Inside a robot's forearm, this shaft takes the roll axis's drive from a spur gear at the elbow to a reducer at the tip: 36 N m at peak and 2,025 rpm. Measured forwards from the gear's rear face, the gear (bore 40 mm) fills 0 to 15 mm, a 6008 ball bearing 23 to 38, an oil seal for a 40 mm shaft 770 to 780, and the reducer's 40 mm input bore starts at 786 and is 67 mm deep. A separate 25 mm tube turns inside it over the whole length and must be steadied at both ends by bronze bushes 25 × 30 × 20 mm; 12 shafts a year.

The tube inside decides the section. A 28 mm bore leaves 1.5 mm all round a 25 mm tube, and 40 mm outside suits gear, bearing, seal and reducer alike. Torque hardly counts: 36 N m puts about 4 MPa into the wall at the bush seats.

Hollow hardened bar comes ground to h6, so the outside needs no grinding and the seal gets a finished track. The bar is cut to 819 mm, which puts 30 mm into the reducer. Each end is bored to 30 mm, 20 deep, for its bush.

A normal key for this diameter would cut through the wall. A 5 × 5 × 12 mm key sunk 3 mm leaves 2 mm of steel over the bush. Its flank in the hub sees 36 / 0.020 = 1.8 kN on 7 × 2 mm, or 129 MPa. Two snap-ring grooves hold the gear endways.

CAD program (build123d, mm):

```python
"""J4 drive shaft, for the roll axis. z runs forwards from the shaft's rear end, which lies 3 mm behind the gear's rear face."""

from collections import namedtuple
from build123d import *

KEYS = {12: (4, 4, 2.5, 14), 24: (8, 7, 4, 25), 25: (5, 5, 3, 12), 35: (10, 8, 5, 40), 40: (5, 5, 3, 12), 100: (10, 8, 5, 16)}  # shaft: width, height, sunk, length
TIGHT = 0.04
PLAY = 0.05
SLIP = 0.03  # a keyed hub slides on by hand, in the wrist wet with retaining compound, up to its snap ring or shoulder
SNAP_RINGS = {12: (11.4, 1, 1.3), 25: (24.2, 1.2, 1.75), 40: (39, 1.5, 2.3)}  # series SW; shaft: groove, thickness, radial width
RING_PLAY = 0.1
RING_LAND = 3
SHIM = (18, 12, 0.5)
Gear = namedtuple("Gear", "module teeth width bore hub hub_d socket journal keyed backlash fit shoulder", defaults=(0, 0, 0, 0, True, 0.15, SLIP, 0))
EAST, WEST, NORTH, SOUTH, UP, DOWN = (Vector(v) for v in ((1, 0, 0), (-1, 0, 0), (0, 1, 0), (0, -1, 0), (0, 0, 1), (0, 0, -1)))
FLIP = Rot(180, 0, 0)
STANDING, HANGING = (Align.CENTER, Align.CENTER, Align.MIN), (Align.CENTER, Align.CENTER, Align.MAX)
FOREARM = 1280
FOREARM_END = 1015
WRIST_MOTORS = {"J4": (45, 199), "J5": (135, 178), "J6": (225, 154)}  # angle about the forearm, gear plane
WRIST_WHEELS = {"J4": Gear(2, 60, 15, 40), "J5": Gear(2, 60, 15, 25), "J6": Gear(2, 48, 15, 12)}
APEX = 176
SIDE_PLANES = {"J5": 162, "J6": 183}
SIDE_PINIONS = {"J5": Gear(2, 36, 14, 25), "J6": Gear(2, 36, 14, 12)}
Mitre = namedtuple("Mitre", "module teeth toe bore face seat shoulder_d shoulder hub_d end")  # lengths from the apex
BIG_BEVEL = Mitre(2, 24, 17, 25, 35, 37, 43, 33, 40.01, 51)
SMALL_BEVEL = Mitre(2, 16, 9.5, 12, 11, 16, 22, 26, 24, 31)
KEY_INSET = 8
NEEDLE = (16, 12, 10)
NEEDLE_SEAT = 15.98
Shaft = namedtuple("Shaft", "d bore start end keys rings")  # the middle of each key, and the nearer face of each snap ring
APEX_X = FOREARM - APEX


def ringed(d, start, end):
    """The snap rings on both sides of what lies from start to end."""
    return start - SNAP_RINGS[d][1], end


HUBS = {name: (plane, plane + WRIST_WHEELS[name].width) for name, (_, plane) in WRIST_MOTORS.items()}
SIDE_HUBS = {name: (plane, plane + SIDE_PINIONS[name].width) for name, plane in SIDE_PLANES.items()}
HUB_KEYS, SIDE_KEYS = ({name: sum(hub) / 2 for name, hub in hubs.items()} for hubs in (HUBS, SIDE_HUBS))
DRIVE_SHAFTS = {
    "J4": Shaft(40, 28, HUBS["J4"][0] - RING_LAND, FOREARM_END, (HUB_KEYS["J4"], FOREARM_END - KEY_INSET), ringed(40, *HUBS["J4"])),
    "J5": Shaft(25, 15, HUBS["J5"][0] - RING_LAND, APEX_X - BIG_BEVEL.seat, (HUB_KEYS["J5"], APEX_X - BIG_BEVEL.seat - KEY_INSET), ringed(25, *HUBS["J5"])),
    "J6": Shaft(12, 0, HUBS["J6"][0] - RING_LAND, APEX_X - SMALL_BEVEL.face + RING_LAND, (HUB_KEYS["J6"], APEX_X - SMALL_BEVEL.seat - KEY_INSET), ringed(12, HUBS["J6"][0] - SHIM[2], APEX_X - SMALL_BEVEL.face)),
}
SHAFT_BUSH = (30, 25 + 2 * PLAY, 20)


def both(span, middle=0):
    return middle - span / 2, middle + span / 2


def axis_of(place):
    return Plane(place).z_dir


def drilled(places, d, depth):
    with Locations(*places):
        Cylinder(d / 2, depth, align=HANGING, mode=Mode.SUBTRACT)


def disc(d, start, end, places=(Pos(),), mode=Mode.ADD):
    with Locations(*[place * Pos(0, 0, start) for place in places]):
        Cylinder(d / 2, end - start, align=STANDING, mode=mode)


def outline_of(points):
    with BuildSketch(mode=Mode.PRIVATE) as outline:
        with BuildLine():
            Polyline(*points, close=True)
        make_face()
    return outline.sketch


def revolved(points, place=Pos(), mode=Mode.ADD):
    """A body from (radius, z) points."""
    revolve(place * (Plane.XZ * outline_of(points)), Axis(place.position, axis_of(place)), mode=mode)


def keyseat(d, z, mode=Mode.SUBTRACT, key=None):
    """A DIN 6885 keyseat on the +x side of a shaft; added, it is the key that a bought shaft comes with."""
    width, height, sunk, length = key or KEYS[d]
    with BuildSketch(Plane((d / 2 - sunk, 0, z), UP, EAST), mode=Mode.PRIVATE) as slot:
        SlotOverall(length, width - TIGHT / 2)
    extrude(slot.sketch, height, mode=mode)


def shaft_keys(shaft):
    return [(shaft.d, z - shaft.start, KEYS[shaft.d]) for z in shaft.keys]


def shaft_grooves(shaft):
    """Diameter, start and end of each snap ring's groove."""
    d, thickness, _ = SNAP_RINGS[shaft.d]
    return [(d, *both(thickness + RING_PLAY, z + thickness / 2 - shaft.start)) for z in shaft.rings]


def grooved(grooves):
    for d, start, end in grooves:
        revolved([(d / 2, start), (d, start), (d, end), (d / 2, end)], mode=Mode.SUBTRACT)


def tube_seats(shaft):
    """Diameter and depth of the bearing seat in each end of a tube."""
    return {15: [(NEEDLE_SEAT, NEEDLE[2])], 28: [(SHAFT_BUSH[0], SHAFT_BUSH[2])]}.get(shaft.bore, [])


shaft = DRIVE_SHAFTS["J4"]
tight = 0

length = shaft.end - shaft.start
with BuildPart() as part:
    disc(shaft.d + tight, 0, length)
    if shaft.bore:
        disc(shaft.bore, 0, length, mode=Mode.SUBTRACT)
    for d, depth in tube_seats(shaft):
        drilled([FLIP, Pos(0, 0, length)], d, depth)
        drilled([FLIP, Pos(0, 0, length)], round(d) - 0.25, depth + 1)
    for d, z, _ in shaft_keys(shaft):
        keyseat(d, z)
    grooved(shaft_grooves(shaft))

result = part.part
```
